This piece closes the rear of a stepper and houses its electronics, sealed to IP65. Build 300 a year, no taller than 45 mm.

Zero is the stator's rear face, on the motor's axis.
- **Stator:** 42.3 square, 30.4 long, 22 mm bore, 0.075 mm air gap. Coils fill a 35.3 mm circle to +4.5; a 36 x 1 O-ring surrounds them. Four M3 x 40 screws at ±15.5 need 4.5 mm of thread beyond the stack. They pass outside that ring into the room, so they are the sealing kind, with an O-ring under the head.
- **Bearing 625:** -0.5 to +4.5, with a 0.8 mm wave washer behind. A magnet, 8 mm across its holder, turns above to +11.3.
- **Board:** 36 square, on a 2.5 mm carrier, two M2.5 screws at x = ±14.5. In the carrier a thermal pad, 8 mm square at x = 4, y = 11.5, joins the motor's driver to the floor. The motor's plug, 9.8 x 4.4, passes up at y = -14.5.
- **+y side:** M8 socket with a flat, at +28.5, with a 7 x 1 O-ring; the lid's tongue, 7.9 x 6.1 x 1.5, above it.
- **+x side:** 3 mm light pipe at y = -7.5, +18.2; M3 lid screw at +34.8, also the sealing kind.
- **Lid:** seals inside the rim with a 1.5 mm cord.

End shield and housing are one block of 6061-T6, milled from below, above and two sides, and anodised. This removes a joint and lets the metal take heat from the board.

Below, a 21.98 mm h7 spigot enters the stator by 1 mm. The 16 mm H7 bearing seat is held within 0.02 mm of it. Round it, a recess 5.5 mm deep clears the coils, and a 0.78 mm step squeezes the O-ring.

The floor is 11 mm thick, the walls 2.5 mm, and the room 37.3 mm square. The motor screws seat at 40 - 4.5 - 30.4 = 5.1 mm. Their counterbores are only 6 mm wide, so they clear the R3.2 corners of the lid's sealing wall by 0.13 mm.

The tongue's slot is 1.6 mm deep and leaves a 0.9 mm web, so the sealing wall is unbroken. The socket's hole is D-shaped to stop it turning, and a cone leads its ring into an 8.8 mm gland.

The part in CadQuery (millimetres):

```python
"""Cap."""

from math import radians, tan
import cadquery as cq

SIDE, NECK_W = 42.3, 34
HALF = SIDE / 2
CORNER_R = 1
EDGE = 0.3  # broken edges
LEAD_IN = 0.5  # chamfer at bores and spigots
STACK_H = 30.4
STACK_PITCH, M3_CLEAR = 31, 3.4
STACK_SCREWS = [(i * STACK_PITCH / 2, j * STACK_PITCH / 2) for i, j in ((1, 1), (-1, 1), (-1, -1), (1, -1))]
MOTOR_SCREW_L = 40
STACK_SCREW_BITE = 4.5
MOTOR_SINK_D, MOTOR_SEAT = 6, MOTOR_SCREW_L - STACK_SCREW_BITE - STACK_H  # the head has more play than the shank, and the lid's sealing wall stays whole
PILOT_D, PILOT_H = 22, 1  # the stator's bore, and how far the end shields enter it
SHIELD_SPIGOT_D = PILOT_D - 0.02  # a close fit: this spigot and the one at the motor's front alone centre the rotor in its air gap
COIL_ROOM_D, COIL_ROOM_H = 36, 5.5
STACK_GLAND_D = 38.6
STACK_GLAND_H = 0.78
BEARING_D, BEARING_W, BEARING_SINK = 16, 5, 0.5  # 625
ABUTMENT_D, WAVE_H = 13, 0.8
CAP_H = 40
CAP_WALL, CAP_FLOOR, CAP_ROOM_R = 2.5, 11, 5.5
CAP_ROOM = SIDE - 2 * CAP_WALL
MOUTH_R, MOUTH_H = 3.2, 5  # the unbroken wall that the lid seals on; its corners clear the motor screws' counterbores
WIRE_SLOT_Y, WIRE_SLOT_L, WIRE_SLOT_W = -14.5, 13, 5.5  # passes the motor's plug
CONNECTOR_Z = 28.5
CONNECTOR_D = 8
CONNECTOR_GLAND_D = 8.8
CONNECTOR_GLAND_H = 1.3
CONNECTOR_MOUTH_D, CONNECTOR_MOUTH_ANGLE = 9.3, 60  # the cone that leads the ring into its gland, under the connector's hexagon
CONNECTOR_FLAT, CUTOUT_PLAY, CUTOUT_R = 3.5, 0.1, 1.6
SLOT_W, SLOT_H = 8.1, 6.3
SLOT_DEPTH = 1.6  # leaves a web behind the lid's tongue
LAMP_Y = -7.5
LAMP_Z = 18.2
LAMP_D = 3
LID_SCREW_Z, LID_SCREW_HEAD = 34.8, 6.72
BOARD_SCREWS = [(-14.5, 0), (14.5, 0)]
CAP_SEAT_END = BEARING_SINK - PILOT_H + BEARING_W + WAVE_H


def housing_section():
    """The square with cut corners that cap and lid share."""
    return (
        cq.Sketch()
        .rect(SIDE, SIDE)
        .vertices()
        .chamfer((SIDE - NECK_W) / 2)
        .reset()
        .vertices()
        .fillet(CORNER_R)
        .reset()
    )


def connector_cutout():
    """The D-shaped hole in the cap's wall that keeps the connector from turning."""
    wall = cq.Workplane("XZ", origin=(0, HALF, CONNECTOR_Z))
    below_flat = (
        wall.center(0, -CONNECTOR_FLAT - CUTOUT_PLAY - CONNECTOR_D / 2)
        .rect(CONNECTOR_D, CONNECTOR_D)
        .extrude(2 * CAP_WALL)
    )
    return (
        cq.Workplane("XZ", origin=(0, HALF, CONNECTOR_Z))
        .circle(CONNECTOR_D / 2 + CUTOUT_PLAY)
        .extrude(2 * CAP_WALL)
        .cut(below_flat)
        .edges("|Y")
        .edges("<Z")
        .fillet(CUTOUT_R)
    )


cap = cq.Workplane("XY").placeSketch(housing_section()).extrude(CAP_H)

# the floor is the motor's rear end shield
under = cq.Plane(origin=(0, 0, 0), xDir=(1, 0, 0), normal=(0, 0, -1))
cap = cap.copyWorkplane(cq.Workplane(under)).cboreHole(COIL_ROOM_D, STACK_GLAND_D, STACK_GLAND_H, COIL_ROOM_H)
spigot = (
    cq.Workplane("XY", origin=(0, 0, -PILOT_H))
    .circle(SHIELD_SPIGOT_D / 2)
    .extrude(PILOT_H + COIL_ROOM_H)
    .faces("<Z")
    .edges()
    .chamfer(EDGE)
)
cap = cap.union(spigot)
spigot_end = cq.Workplane(cq.Plane(origin=(0, 0, -PILOT_H), xDir=(1, 0, 0), normal=(0, 0, -1)))
cap = cap.copyWorkplane(spigot_end).cskHole(BEARING_D, BEARING_D + 2 * EDGE, 90, PILOT_H + CAP_SEAT_END)
cap = cap.copyWorkplane(spigot_end).hole(ABUTMENT_D)

# room for the electronics
room = (
    cq.Workplane("XY", origin=(0, 0, CAP_FLOOR))
    .rect(CAP_ROOM, CAP_ROOM)
    .extrude(CAP_H)
    .edges("|Z")
    .fillet(CAP_ROOM_R)
)
mouth = (
    cq.Workplane("XY", origin=(0, 0, CAP_H))
    .rect(CAP_ROOM, CAP_ROOM)
    .extrude(-MOUTH_H)
    .edges("|Z")
    .fillet(MOUTH_R)
)
cap = cap.cut(room).cut(mouth)
cap = cap.newObject(cap.faces(">Z").val().innerWires()[0].Edges()).chamfer(LEAD_IN)
cap = (
    cap.copyWorkplane(cq.Workplane("XY", origin=(0, 0, CAP_H)))
    .pushPoints(STACK_SCREWS)
    .cboreHole(M3_CLEAR, MOTOR_SINK_D, CAP_H - MOTOR_SEAT)
)
cap = cap.cut(cq.Workplane("XY").center(0, WIRE_SLOT_Y).slot2D(WIRE_SLOT_L, WIRE_SLOT_W).extrude(CAP_FLOOR))
cap = (
    cap.copyWorkplane(cq.Workplane("XY", origin=(0, 0, CAP_H)))
    .pushPoints(BOARD_SCREWS)
    .hole(2.5)
)

# slot for the lid's tongue, and under it the connector's hole with the gland of its ring
tongue_slot = (
    cq.Workplane("XZ", origin=(0, HALF, CAP_H))
    .rect(SLOT_W, 2 * SLOT_H)
    .extrude(SLOT_DEPTH)
    .edges("|Y")
    .fillet(CUTOUT_R)
)
gland = (
    cq.Workplane("XZ", origin=(0, HALF, CONNECTOR_Z))
    .circle(CONNECTOR_GLAND_D / 2)
    .extrude(CONNECTOR_GLAND_H)
)
lead = (CONNECTOR_MOUTH_D - CONNECTOR_GLAND_D) / 2 / tan(radians(CONNECTOR_MOUTH_ANGLE / 2))
gland_mouth = cq.Solid.makeCone(
    CONNECTOR_MOUTH_D / 2,
    CONNECTOR_GLAND_D / 2,
    lead,
    pnt=cq.Vector(0, HALF, CONNECTOR_Z),
    dir=cq.Vector(0, -1, 0),
)
cap = cap.cut(tongue_slot).cut(connector_cutout()).cut(gland).cut(gland_mouth)

side = cq.Workplane("YZ", origin=(HALF, 0, 0))
cap = (
    cap.copyWorkplane(side)
    .pushPoints([(0, LID_SCREW_Z)])
    .cskHole(M3_CLEAR, LID_SCREW_HEAD, 90, 2 * CAP_WALL)
)
cap = cap.copyWorkplane(side).pushPoints([(LAMP_Y, LAMP_Z)]).hole(LAMP_D, 2 * CAP_WALL)

result = cap
```
